Between a robot's 3 mm floor and the ears of a hip servo, this pad sets the servo's height so that the face of its case, 4 mm below the ears, stays within the floor and only its gear cover and output reach below. From the hip axis, the 12 × 23 mm case is centred 5 mm forward, its ears reach 11 mm back and 21 mm forward with 2 × 8 mm tapping screws 9 mm back and 19 mm forward, the side wall is 12 mm outward, an upright stands 12 mm inward, and a screw with a 4.4 mm head, 8.2 mm inward, needs a way 7 mm wide from above. It carries 0.07 N m of sideways tilt and, as the leg pushes the servo up from below, the robot's weight of 2.6 N, in dry indoor use, and the robot's two hips make 600 a year.

Ears 6 mm above the floor's underside put the case's face 2 mm up, inside the 3 mm floor. That makes the pad 3 mm thick, so it is laser-cut from 3 mm birch plywood and glued down.

It also gives the screws wood. After the 2.5 mm ear, an 8 mm screw has 5.5 mm left: 3 mm in the pad and 2.5 mm in the floor. Tilting over the ear's 6 mm half-width pulls on them, and the leg's push lifts the ears off the pad as well: 0.07 / 0.006 + 2.6 = 14 N, shared by two screws.

The pad is 20 × 46 mm, with 11.4 mm of wood beyond each end of the 12.5 × 23.2 mm window to spread the load. It stops 1 mm short of the side wall. The 7 mm way for the horn screw runs out through the inner edge. The window is off-centre by 1 mm, so the pad for the other hip is the same piece turned over.

The model, in build123d:

```python
"""Servo pad."""

from build123d import *

def row(count, pitch, middle=0.0):
    """Evenly spaced places about a middle."""
    return [middle + (k - (count - 1) / 2) * pitch for k in range(count)]


T = 3  # birch plywood
PILOT = 1.5  # for 2 mm screws
BODY = 78
ROOM = BODY - 2 * T
HIP_X = 24
PAD, PAD_GAP = (20, 46), 1  # under each hip servo, and clear of the side wall
HORN_NOTCH = 7  # passes a horn screw's head, even with the horn half a tooth off
SERVO_L = 23
SERVO_END = 6.5
SERVO_MID = SERVO_L / 2 - SERVO_END
SERVO_WINDOW = (12.5, 23.2)  # the SG90's panel cut-out
LUG_HOLES = row(2, 28, SERVO_MID)  # the SG90's hole spacing
ARM_HOLES = row(6, 2, 9.2)
HIP_SCREW_Y = ARM_HOLES[2]


def grid(xs, ys):
    return Locations([(x, y) for x in xs for y in ys])


def fingers(xs, ys, width, height):
    with grid(xs, ys):
        Rectangle(width, height)


def holes(xs, ys, diameter):
    with grid(xs, ys):
        Circle(diameter / 2, mode=Mode.SUBTRACT)


def hip_window():
    """About the hip's axis, +x outward.

    With the leg turned a quarter either way, a driver reaches one horn screw through the notch; so the leg comes off.
    """
    with BuildSketch() as window:
        fingers([0], [-SERVO_MID], *SERVO_WINDOW)
        with Locations((-HIP_SCREW_Y / 2, 0)):
            SlotCenterToCenter(HIP_SCREW_Y, HORN_NOTCH)
    return window.sketch


with BuildPart() as pad:
    with BuildSketch():
        with Locations((ROOM / 2 - PAD_GAP - HIP_X - PAD[0] / 2, -SERVO_MID)):
            RectangleRounded(*PAD, 2)
        holes([0], [-x for x in LUG_HOLES], PILOT)
    extrude(amount=T)
    extrude(hip_window(), T, mode=Mode.SUBTRACT)

result = pad.part
```
